Design the peg that carries removable ballast on each side of a field robot's nose; 40 a year.

It is fixed to the open end of a square steel tube, 40 mm outside and 36 mm inside. Take the tube's end face as zero, outward positive.

The user hangs one or two steel plates on it. Each is 20 mm thick, weighs up to 7.5 kg and has a 21 mm hole with two flats 17.6 mm apart. The first plate must start 5 mm out. The plates' centre of mass lies 52 mm to one side of the hole, and they must not swing when the robot jolts at 3 g.

A loose collar, 22 mm long, follows the plates: its bore is 21 mm for the first 18 mm, then 16.5 mm. An M16 lock nut, 19 mm high, closes the stack. It must clamp one plate as firmly as two. Expect mud and rain.

Hanging, locating and clamping all happen on one axis, so this is a turned piece, in S235 because it gets welded. A 35.6 mm spigot, 10 mm long, centres it in the tube. A 60 mm flange, 5 mm thick, covers the tube's end, gives the weld its seat and sets the first plate at 5 mm.

The shank is 20 mm, milled to 17 mm across two flats. They stop the plates turning under 3 × 147 N × 0.052 m = 23 N m. Bending is slight: 440 N at 20 mm from the flange is 8.8 N m, under 20 MPa.

The shank ends at 42 mm, and M16 starts at 45, after a relief of 13 mm diameter. Two plates end at 45, the collar at 67 and the nut at 86, so the peg is 90 mm long. With one plate, the collar slides over the shank and ends at 47, where there is already thread for the nut. It is powder coated after welding, with the M16 thread masked, since the nut would not run on over the powder. Grease keeps rust off the bare thread.

CAD program (CadQuery, mm):

```python
"""Ballast peg."""

import cadquery as cq

SIDES = (-1, 1)  # left, right
PEG_COLLAR = 5
PEG_FLATS = 17


def turned(profile):
    """A round piece about z, from its half section (radius, z)."""
    return cq.Workplane("XZ").polyline(profile).close().revolve(360, (0, 0, 0), (0, 1, 0))


PEG = [(0, -10), (16.8, -10), (17.8, -9), (17.8, 0), (30, 0), (30, PEG_COLLAR), (10, PEG_COLLAR), (10, 41), (9, 42), (6.5, 42), (6.5, 45), (8, 45), (8, 88.5), (6.5, 90), (0, 90)]  # M16 at its end

flats = (
    cq.Workplane("XY", origin=(0, 0, PEG_COLLAR))
    .pushPoints([(s * (PEG_FLATS / 2 + 5), 0) for s in SIDES])
    .rect(10, 20)
    .extrude(40)
)

result = turned(PEG).cut(flats)  # the flats keep the plates from swinging
```
